- Folding arm of a toy quadcopter, for two opposite corners: 400,000 a year.
- Datum: fold axis, with z 0 at the arm's top; rotor axis at x 64. Folds 105° toward −y.
- Body: 4 mm pivot post; room for the root from z −2 to −8, 10 mm wide; a 4 × 1 rubber ring beneath; a wall whose end stops the folded arm at x 12.5 on its −y side. A spring leaf, its face 4.3 mm from the axis, may be bent 0.7 mm to latch the open arm.
- Motor: 8 mm across, x 38 to 54, axis z −5.1, loses 1.8 W; a 4 × 1 ring behind it. Two 0.8 mm leads leave at the pivot.
- Rotor: two bushes, 3 mm across and 2 long, tops z −0.5 and −4.3. A 12.3 mm gear turns round them from z −2.2 down, with a cup 6.3 mm inside for their housing; a 4 mm hub neck comes down to z −0.4.
- Cover from below, meeting the pod at z −8: 1.4 mm screws at (54.4, ±6.5), (27, 0).
- Folded, another rotor passes at z −10.7, 17 mm from the axis.
- Loads at the rotor: 0.4 N lift, 10 N knocks.

Motor, leads and gear all go in from below, so the arm is an upside-down channel about 11 mm wide and 10 deep that widens into a round pod. It stays above the rotor that passes at z −10.7. ABS is injection moulded with 1 mm walls, thicker under the raised ring on the pod's roof, and at the root, where a knock bends it most.

Two saddle ribs and a front stop locate the motor, and the ring presses it forward so that it can't turn. Six 1.9 mm holes over the can let heat out.

The bushes sit in a 5.6 mm tube. Pressing them into a plain bore would strain it, so the bore is 3.15 mm and six small ribs are crushed instead. A 4.4 mm well above takes the hub's neck.

A tooth on the root's rounded end reaches 5 mm from the axis, and so bends the leaf by its 0.7 mm. The root is open on the folding side, where the leads slacken as the arm folds.

The part in build123d (millimetres):

```python
"""Arm B."""

from math import acos, cos, radians, tan
from build123d import *

ARM_L = 64  # pivot to rotor
ARM_SWEEP = 30  # from abeam
WALL, DRAFT, INSIDE_R = 1, 1, 0.6
S_PILOT = 1.1
S_BOSS = 3.4
SHUT_OFF = 3.2  # lean of the edges of openings, where the mould's halves shut on each other
DETENT_FACE = 4.3
DETENT_LIFT = 0.7
PIN_D = 4
RING_CORD, RING_GAP = 1, 0.8  # O-ring 4 x 1, squeezed by a fifth
ARM_H, ARM_HALF, ARM_TIP_HALF = 10, 5.7, 5.35
ROOT_HALF, ROOT_TOP, ROOT_BOTTOM, ROOT_L = 5, -2, -8, 13.5
ROOT_CEILING, ROOT_END_R, LEAD_GAP_X = ROOT_TOP - 2.1, 4.2, 5  # both leads leave on the folding side, short of this x
ROOT_RIB_X, ROOT_RIB_LEAD = 13, 2  # the rib that meets the folding stop, and its notches for the leads
STEP_NEAR, STEP_FAR = 14.8, 18.6  # the slanted step, on the outer and on the folding side
VENT_X, VENT_PITCH, VENT_Y, VENT_D = 43.2, 4.4, 2.1, 1.9
POD_R = 9.6
POD_SEAM = -8
POD_WELL = 0.5
POD_REBATE, POD_NOTCH_W, POD_NOTCH_H, OIL_HOLE_X, OIL_HOLE_D = 0.4, 4.6, 1.3, -5.4, 1.3
EAR_X = -9.6
EAR_Y = 6.5
EAR_TOP = -3
NECK_X = -12.5
TONGUE_SCREW_X = -37
MOTOR_D = 8
MOTOR_L = 16
MOTOR_FACE = -10
MOTOR_Z = -5.1
SADDLES = (-14.2, -23.5)
MOTOR_RING_X = MOTOR_FACE - MOTOR_L - RING_GAP / 2  # an O-ring presses the can against its front stop, so that it cannot turn
LEAD_D, LEAD_Z, LEAD_GRIP_X = 0.8, -5.6, -34  # a rib here and one on the cover grip the motor's leads
WHEEL_HUB_TOP = -6.3
BUSH_BORE, BUSH_D, BUSH_L = 1.5, 3, 2
BUSH_TOP = POD_WELL - 1  # the upper bush lies sunk and the hub's neck follows it down, so that the shaft's end sits over two diameters deep
BUSH_Z = (WHEEL_HUB_TOP + 0.02, BUSH_TOP - BUSH_L)
TUBE_D, BUSH_RIBS, BUSH_RIB_D, BUSH_CRUSH = 5.6, 6, 0.6, 0.02  # each bush crushes six ribs in a clear bore, which spares the tube
HUB_NECK_D = 4
NECK_WELL_D = HUB_NECK_D + 0.4  # in the pod's roof, over the upper bush


def on_side(points, side):
    return [(x, side * y, *r) for x, y, *r in points]


def oblong(x0, x1, y0, y1, r=0):
    return [(x0, y0, r), (x1, y0, r), (x1, y1, r), (x0, y1, r)]


def corners(points):
    """Each corner with its radius and the directions into and out of it."""
    at = [Vector(p[0], p[1]) for p in points]
    return [(p, points[k][2] if len(points[k]) > 2 else 0, (p - at[k - 1]).normalized(), (at[(k + 1) % len(at)] - p).normalized()) for k, p in enumerate(at)]


def inset(points, d):
    """The outline moved inward by d."""
    turn = 1 if sum(a[0] * b[1] - a[1] * b[0] for a, b in zip(points, points[1:] + points[:1])) > 0 else -1
    moved = []
    for p, r, a, b in corners(points):
        q = p + Vector(-a.Y - b.Y, a.X + b.X) * (turn * d / (1 + a.dot(b)))
        moved.append((q.X, q.Y, r and max(r - d * turn * (1 if a.cross(b).Z > 0 else -1), 0.2)))
    return moved


def outline(points, z=0):
    """A wire through (x, y) or (x, y, corner radius) at height z."""
    ends, edges = [], []
    for p, r, a, b in corners(points):
        p, half = p + Vector(0, 0, z), acos(min(a.dot(b), 1)) / 2
        ends.append((p - a * r * tan(half), p + (b - a).normalized() * r * (1 / cos(half) - 1) if r else None, p + b * r * tan(half)))
    for (start, middle, end), after in zip(ends, ends[1:] + ends[:1]):
        if middle is not None:
            edges.append(Edge.make_three_point_arc(start, middle, end))
        edges.append(Edge.make_line(end, after[0]))
    return Wire(edges)


def stack(*levels):
    """A ruled solid through (z, outline) levels."""
    return Solid.make_loft([outline(points, z) for z, points in levels], ruled=True)


def prism(points, z0, z1, draft=DRAFT):
    """The outline at z0, drawn to z1 and narrowing by the draft (widening, if that is negative)."""
    return stack((z0, points), (z1, inset(points, abs(z1 - z0) * tan(radians(draft)))))


def block(x0, x1, y0, y1, z0, z1, draft=0):
    return prism(oblong(x0, x1, y0, y1), z0, z1, draft)


def boss(x, y, d, z0, z1, draft=0.6):
    """A round boss or core pin, d across at z0 and narrowing toward z1."""
    foot, h = Plane((x, y, z0), x_dir=(1, 0, 0), z_dir=(0, 0, 1 if z1 > z0 else -1)), abs(z1 - z0)
    return Solid.make_cone(d / 2, d / 2 - h * tan(radians(draft)), h, foot) if draft else Solid.make_cylinder(d / 2, h, foot)


def rod(d, start, end):
    way = Vector(end) - Vector(start)
    return Solid.make_cylinder(d / 2, way.length, Plane(start, z_dir=way))


def turned(points, x=0, y=0):
    """A profile of (radius, z) revolved about the upright through x, y."""
    return Solid.revolve(Face(Plane.XZ * outline(points)), 360, Axis.Z).translate((x, y, 0))


def across(points, half=60):
    """A side view of (x, z), drawn out to both sides."""
    return Solid.extrude(Face(Plane.XZ.offset(half) * outline(points)), (0, 2 * half, 0))


def arm_form(depth, hand):
    """Root, shank and pod, or what lies that deep inside them. hand: the side toward which it folds."""
    half, tip = ARM_HALF - depth / 10, ARM_TIP_HALF - depth / 10  # the shank's sides are a tenth thicker
    end = [(2, ROOT_HALF), (0.5, ROOT_END_R), (-ROOT_END_R, ROOT_END_R, ROOT_END_R - 0.05)]  # it clears the detent's leaf
    plan = [*on_side(end, -1)[::-1], (ROOT_L, -ROOT_HALF), (ROOT_L + 3, -half), (ARM_L - 6, -tip), (ARM_L - 6, tip), (ROOT_L + 6, half), (ROOT_L + 1, ROOT_HALF), *end]
    shank = prism(inset(on_side(plan, hand), depth - 2 * tan(radians(DRAFT))), -ARM_H, -depth) if not depth else prism(
        inset(on_side(plan, hand), depth - 3 * tan(radians(DRAFT))), -ARM_H - 1, -depth)
    if depth == WALL:
        shank = shank.fillet(INSIDE_R, [edge for edge in shank.faces().sort_by(Axis.Z)[-1].edges() if edge.length > ARM_L / 2])
    slant = (STEP_FAR - STEP_NEAR) / (2 * ARM_HALF) * hand
    step = [[(-9, -9), (x - 9 * slant, -9), (x + 9 * slant, 9), (-9, 9)] for x in ((STEP_NEAR + STEP_FAR) / 2 + 1.3 * depth + k for k in (-1.2, 0.6))]
    shank -= stack((ROOT_TOP - depth, step[0]), (1 - depth, step[1]))
    pod = [(0, POD_WELL), (3.1, POD_WELL), (3.3, 1.6), (6.8, 1.3), (7, 0.7), (8.4, 0.5, 1), (9.3, -4, 20), (POD_R, POD_SEAM), (0, POD_SEAM)]
    if depth:
        pod = [(0, POD_WELL - depth), (8.4 - depth, POD_WELL - depth, 0.5), (9.3 - depth, -4, 20), (POD_R - depth, POD_SEAM), (POD_R - depth, -11), (0, -11)]
    return shank + turned(pod, ARM_L)


def under_arm():
    return across([(-30, -30), (100, -30), (100, POD_SEAM), (ARM_L + NECK_X, POD_SEAM), (ARM_L + NECK_X - 0.2, -ARM_H),
                   (21, -ARM_H), (17.5, ROOT_BOTTOM), (-30, ROOT_BOTTOM)])


def lead_gap(hand):
    return prism(on_side([(-30, -20), (-0.3, -20), (-0.3, 0), (LEAD_GAP_X, 0), (LEAD_GAP_X, 20), (-30, 20)], hand), ROOT_CEILING, -12, -SHUT_OFF)


def detent_tooth(hand):
    """Its 45 degree flank lies on the leaf's edge while the arm is open."""
    flank, tip = DETENT_FACE + 0.13, DETENT_FACE + DETENT_LIFT - 0.04
    tooth = [(3, 0.6), (flank - 0.6, 0.6), (tip, flank - tip, 0.3), (tip - 0.15, -1.3, 0.3), (3, -2.2)]
    return Rot(0, 0, hand * (180 + ARM_SWEEP)) * prism(on_side(tooth, hand), ROOT_CEILING, ROOT_TOP, 0.6)


def pod_rebate():
    """The shadow line at the pod's seam, and the notch at its tip."""
    ring = turned(oblong(POD_R - POD_REBATE, POD_R + 2, POD_SEAM - 1, POD_SEAM + POD_REBATE), ARM_L) & block(ARM_L - 5, ARM_L + 20, -20, 20, -20, 0)
    return ring + block(ARM_L + POD_R - 2, ARM_L + POD_R + 1, -POD_NOTCH_W / 2, POD_NOTCH_W / 2, POD_SEAM + POD_NOTCH_H, POD_SEAM - 1, -3)


def motor_seat():
    return rod(MOTOR_D, (MOTOR_FACE - MOTOR_L - 0.1, 0, MOTOR_Z), (MOTOR_FACE, 0, MOTOR_Z))


def ring_seat():
    return rod(PIN_D + 2 * RING_CORD + 0.2, (MOTOR_RING_X - RING_GAP / 2, 0, MOTOR_Z), (MOTOR_RING_X + 1, 0, MOTOR_Z))


def bush_seat():
    rib = boss((BUSH_D + BUSH_RIB_D) / 2 - BUSH_CRUSH, 0, BUSH_RIB_D, 0, BUSH_L, 0)
    return boss(0, 0, BUSH_D + 0.15, 0, BUSH_L, 0) - [Rot(0, 0, 360 * k / BUSH_RIBS) * rib for k in range(BUSH_RIBS)]


hand = -1

front, rear, ring_top = ARM_L + MOTOR_FACE, ARM_L + MOTOR_RING_X - RING_GAP / 2, ROOT_BOTTOM - 0.3 + RING_GAP
with BuildPart() as arm:
    add(arm_form(0, hand))
    for side in (-1, 1):  # screw ears, and the ribs on the pod
        add(boss(ARM_L + EAR_X, side * EAR_Y, S_BOSS + 0.2, POD_SEAM, EAR_TOP, 1.5))
        add(prism(on_side([(ARM_L - 9.8, 4.6), (ARM_L - 6.5, 4.6), (ARM_L - 6, 7.2), (ARM_L - 8.6, 7.2)], side), POD_SEAM, -1, 2))
        add(boss(ARM_L + 8.2, side * 3.6, 1.7, POD_SEAM, -2, 1))
    add([arm_form(WALL, hand), under_arm(), pod_rebate()], mode=Mode.SUBTRACT)
    # inside: bearing tube with its collar, screw boss, the motor's end stops and saddles
    add([boss(ARM_L, 0, TUBE_D, 0, BUSH_Z[0]), boss(ARM_L, 0, NECK_WELL_D + 2 * WALL, 0, BUSH_TOP - WALL)])
    add(boss(ARM_L + TONGUE_SCREW_X, 0, S_BOSS, -0.5, MOTOR_Z - MOTOR_D / 2))
    add([block(front - 0.04, front + 1.3, -4.6, 4.6, -0.5, -7, 0.6), block(rear - 1.3, rear + 0.04, -4.6, 4.6, -0.5, -8.4, 0.6)])
    add(block(rear - 0.5, rear + 0.65, -4.6, 4.6, -0.5, MOTOR_Z + 0.6, 0.6) - Pos(ARM_L, 0, 0) * ring_seat())
    add(block(rear - 2, rear + 0.3, -1.6, 1.6, MOTOR_Z + 0.5, -9, -1), mode=Mode.SUBTRACT)  # for the leads
    inside = arm_form(WALL / 2, hand)
    for side, start in ((hand, [(3, 6), (3, 4.4), (9, 2.6)]), (-hand, [(-2, 6), (-2, 2.6)])):  # the root's sides are thicker; the outer one joins the pivot ring
        add(prism(on_side([*start, (17, 2.6), (21.3, 4.9), (21.3, 6)], side), 0, ROOT_BOTTOM, 0.6) & inside)
    add(across([(-9, 0), (-9, ROOT_CEILING), (17, ROOT_CEILING), (21, -WALL), (21, 0)]) & inside)  # and so is its top
    add([lead_gap(hand), boss(0, 0, PIN_D + 2.5, ring_top, -9, 0)], mode=Mode.SUBTRACT)
    add([boss(0, 0, PIN_D + 2.3, ROOT_TOP - 0.5, ring_top), detent_tooth(hand)])
    add(block(ROOT_RIB_X - 0.7, ROOT_RIB_X + 0.7, -4, 4, ROOT_TOP - 0.5, ROOT_BOTTOM, 0.6))
    add([block(ROOT_RIB_X - 1, ROOT_RIB_X + 1, s * ROOT_RIB_LEAD - 0.42, s * ROOT_RIB_LEAD + 0.42, ROOT_BOTTOM + 1.1, -9) for s in (-1, 1)], mode=Mode.SUBTRACT)
    add(rod(3, (front - 1, 0, MOTOR_Z), (front + 2, 0, MOTOR_Z)) + block(front - 1, front + 2, -1.5, 1.5, MOTOR_Z, -9, -1), mode=Mode.SUBTRACT)
    add([block(ARM_L + x - 0.5, ARM_L + x + 0.5, -4.6, 4.6, -0.5, MOTOR_Z + 1.5) for x in SADDLES])
    add(block(ARM_L + LEAD_GRIP_X - 0.55, ARM_L + LEAD_GRIP_X + 0.55, -4.8, 4.8, -0.5, LEAD_Z + LEAD_D / 2, 0.6))
    add(Pos(ARM_L, 0, 0) * motor_seat(), mode=Mode.SUBTRACT)
    add(turned([(0, 0), (PIN_D / 2 + 0.1, 0), (PIN_D / 2 + 0.1, -7.2), (PIN_D / 2 + 0.3, -7.6), (0, -7.6)]), mode=Mode.SUBTRACT)
    add(boss(ARM_L, 0, BUSH_BORE + 0.5, 2, -9, 0), mode=Mode.SUBTRACT)
    add(boss(ARM_L, 0, NECK_WELL_D, BUSH_TOP, 2, -DRAFT), mode=Mode.SUBTRACT)
    add([Pos(ARM_L, 0, z) * bush_seat() for z in BUSH_Z], mode=Mode.SUBTRACT)
    add([boss(ARM_L + EAR_X, s * EAR_Y, S_PILOT + 0.04, POD_SEAM, EAR_TOP - 1, 0.5) for s in (-1, 1)], mode=Mode.SUBTRACT)
    add(boss(ARM_L + TONGUE_SCREW_X, 0, S_PILOT + 0.05, -9.2, -3.5, 0.5), mode=Mode.SUBTRACT)
    add([boss(VENT_X + k * VENT_PITCH, s * VENT_Y, VENT_D, 1, -2, 0) for k in range(3) for s in (-1, 1)], mode=Mode.SUBTRACT)
    add(boss(ARM_L + OIL_HOLE_X, 0, OIL_HOLE_D, 2, -1, 0), mode=Mode.SUBTRACT)

result = arm.part
```
